Supply, main switch and cooling air all enter an electrical cabinet through its right wall, one per cabinet and 20 a year. Heights count from the cabinet's underside, depths from its front. The cabinet is 420 mm high and 270 mm deep, with floor, roof and back of 1.5 mm sheet; one M5 screw at mid-height, 13.5 mm in from the outer face, holds the back. A flush door's opening starts 30 mm in, and the door shuts on a 10 mm wide seal, 22 mm behind the front. At height 309 mm sit a supply inlet (depth 200, body 60 mm, M5 screws on an 80 mm square) and a switch (depth 100, body 60 mm, screws on 68 mm). A filter is centred at height 119 and depth 135, with a 126 mm square window and M4 screws on a 138 mm square. The fan it feeds has 8,080 mm² of open area.

All devices mount from outside on one flat face, so I keep that face whole and fold the door frame and back flange from the same sheet. DC01 of 1.52 mm is laser-cut, folded and powder coated; the holes cost no extra set-up.

Inlet and switch each get a 62 mm opening with four 5.5 mm holes. Their openings are 38 mm apart, which leaves a stiff web. For air there are 22 level slots of 60 x 6 mm in two columns, all inside the filter's window. They open about 7,750 mm², close to the fan's own area, and 6 mm is too narrow for a finger. Four 5.4 mm holes take clinch nuts for the filter.

The front folds in 30 mm, back 22 mm and in another 15 mm as a seat for the seal. The 22 mm back flange has a hole for an M5 clinch nut.

The part in CadQuery (millimetres):

```python
"""Right side. Supply inlet, isolator and air slots

x points up from mid-height, 210 mm above the cabinet's underside; y is the depth from its front.
INLET_Z and VENT_Z are heights above the shop floor, which lies 160.8 mm below the underside.
INLET_Y and ISOLATOR_Y count from a line 500 mm behind the front.
"""

import cadquery as cq

SHEET = 1.52
WALL_R = 2.5
TUBE = 50.8
CLEAR = {3: 3.1, 4: 4.5, 5: 5.5, 6: 6.6, 8: 9, 10: 11, 20: 20.5}
CLINCH = {4: (5.4, 7.9), 5: (6.4, 8.7)}
FRAME_W = 1000
FRAME_Z = 110
DECK_Z = FRAME_Z + TUBE
CAB_H = 420
CAB_D = 270
BORDER = 30
CAB_FRONT, CAB_Z = -FRAME_W / 2, DECK_Z + CAB_H / 2
SIDE_H = CAB_H - 2 * SHEET
REBATE = 22
REBATE_LIP = 15
BACK_FLANGE = 22
BACK_SCREW_EDGE = 13.5
INLET_Y = -300
INLET_Z = 470
INLET_BORE = 62
INLET_HOLES = 80
ISOLATOR_Y = -400
ISOLATOR_HOLES = 68
VENT_Z, VENT_SLOT, VENT_PITCH, VENT_COUNT = 280, (60, 6), (11, 66), (11, 2)
FILTER_HOLES = 138


def along(points):
    """Picks the lengthwise edges that pass through the (depth, way inward) points."""
    return lambda e: any(
        abs(e.Center().y - y) < 0.01 and abs(e.Center().z - z) < 0.01 for y, z in points
    )


def cabinet_side():
    """Lies on its outer face, with its height along x. The hinge jamb runs unbroken from floor to roof."""
    back = CAB_D - SHEET
    # From the back flange to the door rebate, as (depth, way inward)
    outer = [(back, 0), (0, 0), (0, BORDER), (REBATE, BORDER)]
    inner = [
        (REBATE + SHEET, BORDER - SHEET),
        (SHEET, BORDER - SHEET),
        (SHEET, SHEET),
        (back - SHEET, SHEET),
    ]
    lip_end = BORDER + REBATE_LIP
    return (
        cq.Workplane("YZ")
        .polyline(
            [
                (back, BACK_FLANGE),
                *outer,
                (REBATE, lip_end),
                (REBATE + SHEET, lip_end),
                *inner,
                (back - SHEET, BACK_FLANGE),
            ]
        )
        .close()
        .extrude(SIDE_H / 2, both=True)
        .edges("|X")
        .filter(along(outer[:3] + inner[:1]))
        .fillet(WALL_R + SHEET)
        .edges("|X")
        .filter(along(outer[3:] + inner[1:]))
        .fillet(WALL_R)
        .cut(
            cq.Workplane("XZ", origin=(0, back, BACK_SCREW_EDGE))
            .circle(CLINCH[5][0] / 2)
            .extrude(SHEET)
        )
    )


side = cabinet_side()
for y, holes in ((INLET_Y, INLET_HOLES), (ISOLATOR_Y, ISOLATOR_HOLES)):
    plane = cq.Workplane("XY", origin=(INLET_Z - CAB_Z, y - CAB_FRONT, 0))
    side = side.cut(plane.circle(INLET_BORE / 2).extrude(SHEET))
    side = side.cut(plane.rarray(holes, holes, 2, 2).circle(CLEAR[5] / 2).extrude(SHEET))

vent = cq.Workplane("XY", origin=(VENT_Z - CAB_Z, CAB_D / 2, 0))
side = side.cut(vent.rarray(*VENT_PITCH, *VENT_COUNT).slot2D(*VENT_SLOT, 90).extrude(SHEET))
side = side.cut(
    vent.rarray(FILTER_HOLES, FILTER_HOLES, 2, 2).circle(CLINCH[4][0] / 2).extrude(SHEET)
)

result = side
```
